Two sealed 6008 ball bearings carry a swivel in a tow vehicle, and a ring is wanted between their inner rings. Datum: the bearings' common axis.

- The housing's shoulder holds the outer rings 8 mm apart. Its bore between them is 61 mm.
- The kingpin is 40 mm in diameter and is pressed in last, through both bearings and the ring. By then nobody can reach the ring to centre it.
- The inner rings are about 49 mm outside at their faces. Seals and outer rings must not be touched.
- A lock nut, M40 × 1.5, is tightened to 50 N m, about 6.3 kN. Neither this nor the press may load the balls.
- Slow swivelling, greased and enclosed; 200 a year.

If the ring is exactly as long as the housing's shoulder, the nut clamps inner rings and spacer into one stack and the balls stay free. So it is faced to 8 mm, matched to the shoulder.

Its ends are 48 mm outside, within the inner rings' faces, and the bore is 40.3 mm. Less the chamfers, with the 1 mm of the inner rings' own bores, some 380 mm² of contact carries 6.3 kN at 17 MPa. Free-cutting steel is ample and turns cleanly; the ring is then blackened.

A plain ring would drop to one side before the kingpin arrives. I add a collar of 60 mm diameter, which leaves only 0.5 mm all round in the housing's bore, so the kingpin finds the hole. The collar stops 1 mm short of each end and clears the seals and outer rings.

The part in CadQuery (millimetres):

```python
"""Swivel spacer."""

import cadquery as cq

SWIVEL_GAP = 8

collar = (
    cq.Workplane("XY", origin=(0, 0, 1))
    .circle(60 / 2)
    .extrude(SWIVEL_GAP - 2)
    .faces("<Z or >Z")
    .edges()
    .chamfer(0.5)
)

# faced to the length of the housing's shoulder, it lies between the inner rings: the lock nut's 50 N m, and the press that
# sets the kingpin, bear on it and not on the balls; its collar keeps it in the middle until the kingpin comes
spacer = (
    cq.Workplane("XY")
    .circle(48 / 2)
    .extrude(SWIVEL_GAP)
    .faces("<Z or >Z")
    .edges()
    .chamfer(0.3)
    .union(collar)
    .faces(">Z")
    .workplane()
    .hole(40.3)
    .edges("%CIRCLE")
    .edges(cq.selectors.RadiusNthSelector(0))
    .chamfer(0.5)
)

result = spacer
```
